One cylinder rod has to move four finger links together, and this part connects them. Datum: the rod's axis, and the plane of the four link pins as z = 0.

The rod comes from below and ends at z = -1. It is 8 mm in diameter with two flats 6 mm apart over its last 3.2 mm, and has an M4 thread 8.5 mm deep in its end. The link pins are 3 mm hardened dowels, 14 mm long, lying crosswise at radius 18 mm on the x and y axes. They must be held fast here and turn in the links. Each link straddles this part with a 6.4 mm fork and leans outward by up to 20°.

At the end of travel, stop heads at radius 14 mm on the same axes meet the underside at z = -4. The rod pushes with up to 251 N, normally shared, but assume that one link may take it all. We need 500 a year.

If one link takes the full 251 N, its lug bends at the hub. The lever is 8 mm and the lug is 6 mm wide by 8 mm high, so the stress is 251 × 8 / 64 = 31 MPa. Aluminium 6061 is ample and keeps the moving mass low.

The part is a 20 mm hub with four lugs, milled from plate. The 6 mm lugs leave 0.2 mm on each side in the forks. They run 3.5 mm past the pin, which leaves 2 mm of wall. The pin holes are cross-drilled and reamed to 2.97 mm, so the dowels press in and need no clips.

A socket 3 mm deep, 8.1 × 6.1 mm, fits over the rod's flats and keeps the lugs from turning on the rod. The 5 mm floor above it takes an M4 × 12 screw with 7 mm in the rod's thread. The underside is flat at z = -4, so all four stops meet it together.

The model, in CadQuery:

```python
"""Spider. Here z = 0 is the underside, 4 mm below the plane of the link pins."""

from math import hypot
import cadquery as cq

EDGE = 0.3  # edge break and lead-in
CLEAR = {3: 3.2, 4: 4.5, 5: 5.5, 6: 6.6}
PIN_TIGHT = 2.97
ROD_D = 8
ROD_FLATS = 6
FINGERS = 4
SPIDER_T, HUB_D, HUB_R = 8, 20, 3
LUG_RADIUS, LUG_W, LUG_END, LUG_R = 18, 6, 3.5, 3
SOCKET_DEPTH, SOCKET_PLAY, SOCKET_R = 3, 0.1, 1.5  # takes the rod's flats


def spider_body():
    body = cq.Workplane("XY").circle(HUB_D / 2).extrude(SPIDER_T)
    lug = cq.Workplane("XY").box(LUG_RADIUS + LUG_END, LUG_W, SPIDER_T, centered=(False, True, False))
    for i in range(FINGERS):
        body = body.union(lug.rotate((0, 0, 0), (0, 0, 1), i * 360 / FINGERS))
    return (
        body.edges("|Z")
        .filter(lambda e: abs(hypot(e.Center().x, e.Center().y) - HUB_D / 2) < 1e-4)
        .fillet(HUB_R)
    )


def socket():
    return (
        cq.Workplane("XY")
        .box(ROD_D + SOCKET_PLAY, ROD_FLATS + SOCKET_PLAY, SOCKET_DEPTH, centered=(True, True, False))
        .edges("|Z")
        .fillet(SOCKET_R)
    )


def pin_hole():
    r = PIN_TIGHT / 2
    return (
        cq.Workplane("XY", origin=(LUG_RADIUS, 0, SPIDER_T / 2))
        .polyline([
            (0, -LUG_W / 2),
            (r + EDGE, -LUG_W / 2),
            (r, -LUG_W / 2 + EDGE),
            (r, LUG_W / 2),
            (0, LUG_W / 2),
        ])
        .close()
        .revolve(360, (0, 0, 0), (0, 1, 0))
    )


spider = (
    spider_body()
    .faces("<Z")
    .edges()
    .filter(lambda e: hypot(e.Center().x, e.Center().y) > LUG_RADIUS)
    .fillet(LUG_R)
    .cut(socket())
    .faces(">Z")
    .workplane(origin=(0, 0, 0))
    .hole(CLEAR[4])
)
spider = (
    spider.faces("<Z")
    .edges(cq.selectors.BoxSelector((-ROD_D / 2 - 1, -ROD_D / 2 - 1, -1), (ROD_D / 2 + 1, ROD_D / 2 + 1, 1)))
    .chamfer(EDGE)
)
for i in range(FINGERS):
    spider = spider.cut(pin_hole().rotate((0, 0, 0), (0, 0, 1), i * 360 / FINGERS))

result = spider
```
